- Carries the left-hung door of a wall-mounted oven and stops it when open.
- Datum: pivot axis, 27.5 mm above the oven's foot; x to the right, y toward the oven, z up.
- Door: a 6.06 mm pivot pin, and an equal stop pin 15 mm from it, at 33 degrees from x toward y when shut. The door opens 90 degrees, clockwise from above. Its washer, 11 mm across, rests at z = 3.
- Front plate: y = 19 to 20, with a slot up to x = 34.5, from z = -0.3 to 4.9.
- Oven floor: underside at z = 34.7, from x = 25 rightward.
- Case side: x = -9.4.
- Loads: 1,760 N from the stop pin, with nearly as much back at the pivot; apart from the stop, 190 N down and 320 N sideways at the pivot.
- It is permanently fixed to plate and floor, and painted with them.
- 300,000 a year.

The stop pin's 1,760 N settles the material: S355, 3 mm thick, stamped in a progressive die. About 4.7 mm of the pin's width bears on the end of its track, so the pressure is near 125 MPa. The pivot pin pushes back nearly as hard, and this couple of 26 N·m bends the arm in its own plane at about 185 MPa where it is narrowest, 17 mm beside the track. S355 yields at 355 MPa.

The arm passes through the front plate's slot and is 41 mm wide there. The pivot lies 25 mm ahead of the upright web and 33 mm to its left, so 190 N there has a lever of 41 mm on the web's front corner. Across the slanting section at that corner, about 39 mm wide, the arm bends at about 130 MPa. The web rises to the floor and ends in a 13 mm foot for spot welds. A second tab, 11 mm high, lies flat on the back of the front plate, so the hinge is held in two planes.

The pivot hole is 6.26 mm, 0.2 mm over the pin. The track is 6.4 mm wide and open on its outer side, since only its end does work. That end is placed so that the pin touches at 90 degrees.

The part in FreeCAD (millimetres):

```python
"""Lower hinge."""

import FreeCAD as App
import Part
from FreeCAD import Vector
from math import cos, degrees, radians, sin

SHEET = 0.8
PLATE = 1
HEAVY = 3
CAVITY_W = 535
CAVITY_X = -64
FLOOR_Z = 63
LEFT = CAVITY_X - CAVITY_W / 2
PIVOT_X, PIVOT_OUT, HINGE_Z = -370, 19, (27.5, 332.5)
PIN_D = 6
PIN_TIGHT = 0.06
PIN_PLAY = 0.2
STOP_R = 15
STOP_ANGLE = 33
SWING = 90
HINGE_R = 2.4
HINGE_WEB = LEFT - 0.5 - PIVOT_X
HINGE_EDGE = HINGE_WEB - HINGE_R - HEAVY


def outline(height, *corners):
    """A prism whose profile runs through corners (x, y) or (x, y, radius)."""
    points = [Vector(corner[0], corner[1], 0) for corner in corners]
    body = Part.Face(Part.makePolygon(points + points[:1])).extrude(Vector(0, 0, height))
    for x, y, radius in (corner for corner in corners if len(corner) == 3):
        middle = Vector(x, y, height / 2)
        edge = min(body.Edges, key=lambda e: e.CenterOfMass.distanceToPoint(middle))
        body = body.makeFillet(radius, [edge])
    return body


def polar(r, angle):
    return Vector(r * cos(radians(angle)), r * sin(radians(angle)), 0)


def hinge_arm(*tail):
    """An arm through the front plate, with the pivot's hole and the stop pin's track, whose end stops the door."""
    start = STOP_ANGLE - SWING + degrees((PIN_PLAY - PIN_TIGHT / 2) / STOP_R)
    end = STOP_ANGLE + 3
    middle = (start + end) / 2
    half = PIN_D / 2 + PIN_PLAY
    start_tip = polar(STOP_R, start) + polar(half, start - 90)
    end_tip = polar(STOP_R, end) + polar(half, end + 90)

    arcs = [
        Part.Arc(polar(STOP_R + half, start), polar(STOP_R + half, middle), polar(STOP_R + half, end)),
        Part.Arc(polar(STOP_R + half, end), end_tip, polar(STOP_R - half, end)),
        Part.Arc(polar(STOP_R - half, end), polar(STOP_R - half, middle), polar(STOP_R - half, start)),
        Part.Arc(polar(STOP_R - half, start), start_tip, polar(STOP_R + half, start)),
    ]
    stop_track = Part.Face(Part.Wire([arc.toShape() for arc in arcs])).extrude(Vector(0, 0, HEAVY))
    pivot = Part.makeCylinder((PIN_D + PIN_TIGHT + PIN_PLAY) / 2, HEAVY)
    arm = outline(
        HEAVY,
        (-8, -3, 6), (-3, -17, 3), (6.5, -17), (8.3, -12.5), (16, 0), (13, 9),
        (20, 13, 4), (HINGE_EDGE, 14, 2), *tail, (-8, PIVOT_OUT + 11, 6),
    )
    return arm.cut(pivot).cut(stop_track)


def hinge_web(reach, rear):
    """A web with a tab on the front plate and a foot on the floor, which lies reach away."""
    t, r, plate = HEAVY, HINGE_R, PIVOT_OUT + PLATE
    inner = HINGE_WEB - t
    web = outline(
        rear - (plate + r + t),
        (HINGE_EDGE - 1, 0), (HINGE_WEB, 0, r + t), (HINGE_WEB, reach, r + t), (HINGE_WEB - 13, reach),
        (HINGE_WEB - 13, reach - t), (inner, reach - t, r), (inner, t, r), (HINGE_EDGE - 1, t),
    )
    web.Placement = App.Placement(Vector(0, rear, 0), App.Rotation(Vector(1, 0, 0), 90))
    tab = outline(
        11,
        (HINGE_WEB - 36, plate), (HINGE_WEB, plate, r + t), (HINGE_WEB, plate + r + t + 1),
        (inner, plate + r + t + 1), (inner, plate + t, r), (HINGE_WEB - 36, plate + t),
    )
    tab.translate(Vector(0, 0, 7))
    return web.fuse(tab)


rear = 80
arm = hinge_arm((HINGE_EDGE, rear), (HINGE_EDGE - 10, rear, 2))
result = arm.fuse(hinge_web(FLOOR_Z - SHEET - HINGE_Z[0], rear)).removeSplitter()
Part.show(result)
```
